Wafers pass between our vacuum chambers through a slit, 239 x 49 mm. Design the gate that shuts it.

Datum: the slit's centre, in the seat's plane. A bought drive pulls the gate 3 mm straight off the seat, then 60 mm down, where it must clear the slit. Two upright rods carry it, 130 mm apart and 14 mm behind the seat. Each has a 24 mm shoulder, 35 mm below centre when shut, and above it a spigot of 15.96 mm, 45 mm long, tapped M6 from the top.

The pocket round the gate reaches 135 mm to each side and 37 mm up. For service it leaves downward through an opening 270 mm wide, 0 to 32 mm behind the seat.

The drive presses with 4 kN; air pushes back with up to 1.4 kN. The seal must stay on the gate when it opens. No trapped air. Two per machine, 20 a year.

The gate is a flat sealing plate with two sockets, milled from aluminium 6061-T6 and left bare for the vacuum.

At 260 x 70 mm it overlaps the slit by 10.5 mm all round, room for a 4 mm O-ring. The ring lies in a dovetail groove, which holds it when the gate lifts off. An 8 mm hole lets the cutter in. Sunk by 60 mm, the gate's top is 0.5 mm below the slit.

It is 28 mm thick. Lifted off, it lies 3 to 31 mm behind the seat, so it still passes the 32 mm opening. The sockets are centred, with about 6 mm of metal on each side, and just under 3 mm where the groove crosses them. If half the 4 kN bore on one end, 59 mm outside a rod, the section there would see about 16 MPa.

One socket is 16 mm and locates the gate. The other is 16.5 mm, so the rods' spacing cannot jam it. M6 screws with sunk heads hold it from above, and 2 mm holes vent the sockets to the back.

The model, in build123d:

```python
"""Slit gate, shut. The origin lies 16 mm behind the slit's centre in the seat's plane; y points away from the seat, z up."""

from math import radians, tan
from build123d import *

CLEAR = {3: 3.4, 4: 4.5, 5: 5.5, 6: 6.6, 8: 9, 10: 11, 12: 13.5}
CAP_HEAD = {3: 5.5, 4: 7, 5: 8.5, 6: 10, 8: 13, 10: 16, 12: 18}
GROOVE_DEPTH = 0.76
DOVETAIL_FLOOR = {4: 7, 5: 8, 7: 12}  # by the cord
VENT_D = 2
SEAT_Y = -16
GATE_W, GATE_H, GATE_BACK, GATE_R = 260, 70, 12, 10
GATE_RODS = [(-65, -2), (65, -2)]
GATE_SPIGOT_D = 16
GATE_SPIGOT_H = 45
GATE_SEAL = (248, 57, 12, 4)
ADD, CUT = Mode.ADD, Mode.SUBTRACT
MIDDLE = [(0, 0)]
WAY = {"X": (1, 0, 0), "Y": (0, 1, 0), "Z": (0, 0, 1)}


def plane(axis, level):
    return {"X": Plane.YZ.offset(level), "Y": Plane.XZ.offset(-level), "Z": Plane.XY.offset(level)}[axis]


def point(axis, level, u, v):
    return {"X": (level, u, v), "Y": (u, level, v), "Z": (u, v, level)}[axis]


def boss(d, start, end, at=MIDDLE, axis="Z", mode=ADD):
    with BuildSketch(plane(axis, start)) as sketch:
        with Locations(*at):
            Circle(d / 2)
    extrude(sketch.sketch, end - start, dir=WAY[axis], mode=mode)


def bore(d, start, end, at=MIDDLE, axis="Z"):
    boss(d, start, end, at, axis, CUT)


def pad(w, h, start, end, at=MIDDLE, axis="Z", r=0, mode=ADD):
    with BuildSketch(plane(axis, start)) as sketch:
        with Locations(*at):
            if 2 * r == min(w, h):
                SlotOverall(max(w, h), min(w, h), rotation=0 if w > h else 90)
            elif r:
                RectangleRounded(w, h, r)
            else:
                Rectangle(w, h)
    extrude(sketch.sketch, end - start, dir=WAY[axis], mode=mode)


def counterbore(d, face, through, at=MIDDLE, axis="Z", grip=None):
    """Clearance holes whose cap screw heads lie 0.5 under the face, or on so much metal."""
    deep = abs(through - face) - grip if grip else d + 0.5
    bore(CLEAR[d], face, through, at, axis)
    bore(CAP_HEAD[d] + 1, face, face + deep * (1 if through > face else -1), at, axis)


def dovetail_section(cord):
    """Of a 60 degree groove under z = 0, which keeps its ring when the joint opens; outward from the ring's middle."""
    deep, floor, shift = GROOVE_DEPTH * cord, DOVETAIL_FLOOR[cord] / 2, 0.08 * cord
    mouth = floor - deep * tan(radians(30))
    return [(shift - floor, -deep), (shift + floor, -deep), (shift + mouth, 0), (shift - mouth, 0)]


def dovetail(seal):
    """The room of an oblong dovetail groove, with the cutter's entry hole."""
    w, h, r, cord = seal
    with BuildPart(mode=Mode.PRIVATE) as room:
        with BuildSketch(mode=Mode.PRIVATE) as path:
            RectangleRounded(w, h, r)
        with BuildSketch(Plane.YZ):
            with Locations((h / 2, 0)):
                Polygon(*dovetail_section(cord), align=None)
        sweep(path=path.sketch.faces()[0].outer_wire())
        boss(2 * cord, -GROOVE_DEPTH * cord, 0, [(0, h / 2)])
    return room.part


FACING = {"+Z": Rot(0, 0, 0), "-Z": Rot(180, 0, 0), "+X": Rot(0, 90, 0), "-X": Rot(0, -90, 0), "+Y": Rot(-90, 0, 0), "-Y": Rot(90, 0, 0)}


def on(face, level, at=MIDDLE):
    """Places on a face, each with its z axis pointing out of it."""
    return [Pos(*point(face[1], level, u, v)) * FACING[face] for u, v in at]


SEAT = on("-Y", SEAT_Y)[0]  # z points into the seat

socket = GATE_SPIGOT_H + 2 - GATE_H / 2
with BuildPart() as part:
    pad(GATE_W, GATE_H, SEAT_Y, GATE_BACK, axis="Y", r=GATE_R)
    add(SEAT * dovetail(GATE_SEAL), mode=CUT)
    for d, rod in zip((GATE_SPIGOT_D, GATE_SPIGOT_D + 0.5), GATE_RODS):  # the first locates it
        bore(d, -GATE_H / 2, socket, [rod])
    counterbore(6, GATE_H / 2, socket, GATE_RODS)
    bore(VENT_D, 0, GATE_BACK, [(x, socket - VENT_D) for x, _ in GATE_RODS], "Y")

result = part.part
```
